- The soft body of a robot vacuum's side brush: it holds two bought bristle tufts on a hard hub.
- Datum: the spindle's axis, heights above the floor.
- Hub: 13.2 mm across, z 8 to 15, with six teeth 0.7 proud between z 12.8 and 14.4.
- Tufts: a fused root 3.2 × 1.6 mm and 17.5 long, with 45 mm of bristle beyond it. The tips must reach at least 65 mm from the axis.
- Above: the drive's housing at z 18.6, from which a bearing boss 11.4 mm across comes down to z 15.3. Hair must be kept from it.
- Turns at 240 rpm with up to 0.25 N m. It hits chair legs, cables and 15 mm sills, and has to give way.
- Yearly need: 300,000.

Something that turns four times a second among furniture should bend, so the body is TPU, moulded in one shot over the hub and both tuft roots. The hub's teeth carry the torque, and no glue is needed there.

The middle is a dish 18.4 mm across. Its rim rises to z 17.1 round the bearing boss with about 0.5 mm of gap, so hair meets a wall before it meets the shaft.

Two arms, 5.6 mm wide and 3.2 mm thick measured upright, leave the dish 86° apart. They curve round and run on 20 mm beside the axis, and drop from z 13.6 to 5.2 on the way, which brings the bristles near the floor while the hub stays high. On the slope, at 43°, they are 3.2 × cos 43° = 2.3 mm thick. The tips reach √(71² + 20²) = 74 mm.

Each arm ends in a level, round tongue. A window in its top leaves the tuft's root open, where the mould can hold it down during the shot.

Nothing would lock a smooth root lengthwise, and a trapped tip can pull it with 0.25 N m / 0.020 m = 12.5 N. TPU's bond to a cold nylon root is too uncertain for that. So the tufts' supplier is asked for a notch 3 mm long and 0.8 deep in each side of the root, its middle 7 mm from the root's inner end, which is halfway along the tongue. The TPU fills the notches, and the two tabs carry 12.5 / (2 × 3 × 1.6) = 1.3 MPa in shear. Between them the root keeps 1.6 × 1.6 mm of nylon, which the same pull loads with 4.9 MPa.

The part in CadQuery (millimetres):

```python
"""Side brush."""

import math
import cadquery as cq

ARM_BELLY = 18.6
BRUSH_APART = 86
BRUSH_OFFSET = 20
BRUSH_BEND = 13
BRUSH_SECTION, TONGUE, TUFT_WINDOW = (5.6, 3.2), (7, 23), (9, 21.4)  # width and upright thickness of an arm; its level, round-ended tip, in whose top the tuft's root lies open
TUFT_ROOT = (3.2, 1.6)
TUFT_NECK = (8, 25.5)
TUFT_NOTCH = (3, 0.8)  # length and depth; one in each side of the root, halfway along the tongue
BRUSH_HUB, BRUSH_CORE, BRUSH_NOSE, BRUSH_Z, BRUSH_WAIST = 18.4, 13.2, 7.6, (8, 15), 12.8
BRUSH_DROOP = [(0, 13.6), (10.2, 13.6, 2), (19.2, 5.2, 4), (40, 5.2)]  # middle of the arms: radius, height, blend


def polar(radius, angle, about=(0, 0)):
    return about[0] + radius * math.cos(math.radians(angle)), about[1] + radius * math.sin(math.radians(angle))


def outline(*corners):
    """A closed outline through (x, y); a third number rounds that corner."""
    sketch = cq.Sketch().polygon([corner[:2] for corner in corners + corners[:1]])
    for x, y, radius in (corner for corner in corners if len(corner) == 3):
        sketch = sketch.vertices(cq.selectors.NearestToPointSelector((x, y, 0))).fillet(radius).reset()
    return sketch


def spun(*corners):
    """The solid of a profile (radius, z) about an upright axis."""
    return cq.Workplane("XZ").placeSketch(outline(*corners)).revolve(360, (0, 0, 0), (0, 1, 0))


def tuft_neck():
    """The bundle's fused root, over which the rubber is moulded; the rubber fills its two notches and locks it lengthwise."""
    (width, thickness), (length, depth) = TUFT_ROOT, TUFT_NOTCH
    notches = (
        cq.Workplane("XY")
        .pushPoints([(sum(TONGUE) / 2, side * width / 2) for side in (1, -1)])
        .box(length, 2 * depth, 2 * thickness)
    )
    return (
        cq.Workplane("XY")
        .box(TUFT_NECK[1] - TUFT_NECK[0], width, thickness)
        .translate((sum(TUFT_NECK) / 2, 0, 0))
        .cut(notches)
    )


def brush_hub_body():
    """A cone under a waist with six teeth, which key it in the soft brush."""
    (low, top), radius, nose = BRUSH_Z, BRUSH_CORE / 2, BRUSH_NOSE / 2
    body = spun((0, low), (nose, low), (radius - 0.03, low + radius - nose), (radius, BRUSH_WAIST), (radius - 0.03, top), (0, top))
    inner, outer = radius - 0.5, radius + 0.7
    tooth = (
        cq.Workplane("XY", origin=(0, 0, BRUSH_WAIST))
        .moveTo(*polar(inner, 0))
        .lineTo(*polar(outer, 0))
        .threePointArc(polar(outer, 15), polar(outer, 30))
        .lineTo(*polar(inner, 30))
        .threePointArc(polar(inner, 15), polar(inner, 0))
        .close()
        .extrude(top - 0.6 - BRUSH_WAIST)
    )
    for angle in range(0, 360, 60):
        body = body.union(tooth.rotate((0, 0, 0), (0, 0, 1), angle))
    return body


def brush_arm():
    """An arm that curves down from the hub, with the seat of its tuft."""
    (width, thickness), rim, level = BRUSH_SECTION, ARM_BELLY - 1.5, BRUSH_DROOP[-1][1]
    bend = (TONGUE[0], BRUSH_OFFSET - BRUSH_BEND)
    inner, outer = BRUSH_BEND - width / 2, BRUSH_BEND + width / 2
    faces = [[(r, z + side * thickness / 2, *blend) for r, z, *blend in BRUSH_DROOP] for side in (-1, 1)]
    band = spun(*faces[0], *faces[1][::-1]).rotate((0, 0, 0), (0, 0, 1), -60)
    arm = (
        cq.Workplane("XY", origin=(0, 0, level - thickness))
        .moveTo(TONGUE[0], BRUSH_OFFSET - width / 2)
        .lineTo(TONGUE[1] - width / 2, BRUSH_OFFSET - width / 2)
        .threePointArc((TONGUE[1], BRUSH_OFFSET), (TONGUE[1] - width / 2, BRUSH_OFFSET + width / 2))
        .lineTo(TONGUE[0], BRUSH_OFFSET + width / 2)
        .threePointArc(polar(outer, 147.5, bend), polar(outer, 205, bend))
        .lineTo(*polar(inner, 205, bend))
        .threePointArc(polar(inner, 147.5, bend), (TONGUE[0], BRUSH_OFFSET - width / 2))
        .close()
        .extrude(rim - level + thickness)
        .intersect(band)
    )
    window = (
        cq.Workplane("XY", origin=(sum(TUFT_WINDOW) / 2, BRUSH_OFFSET, level + TUFT_ROOT[1] / 2))
        .rect(TUFT_WINDOW[1] - TUFT_WINDOW[0], TUFT_ROOT[0] - 0.2)
        .extrude(thickness - TUFT_ROOT[1] / 2)
        .edges("|Z")
        .fillet(0.8)
    )
    return arm.cut(window).cut(tuft_neck().translate((0, BRUSH_OFFSET, level)))


def make_side_brush():
    """A dished hub, whose rim keeps hair from the bush, and two arms that curve down from it."""
    radius, rim, foot = BRUSH_HUB / 2, ARM_BELLY - 1.5, BRUSH_WAIST - 1.6
    brush = spun((0, foot), (radius - 2, foot), (radius, foot + 2), (radius, foot + 2.8), (radius - 0.2, rim, 1), (0, rim))
    arm = brush_arm()
    for k in (0, 1):
        brush = brush.union(arm.rotate((0, 0, 0), (0, 0, 1), k * BRUSH_APART))
    dish = (
        cq.Workplane("XY", origin=(0, 0, rim))
        .circle((BRUSH_CORE - 0.8) / 2)
        .extrude(BRUSH_Z[1] - rim, taper=2)
    )
    return brush.cut(dish).cut(brush_hub_body())


result = make_side_brush()
```
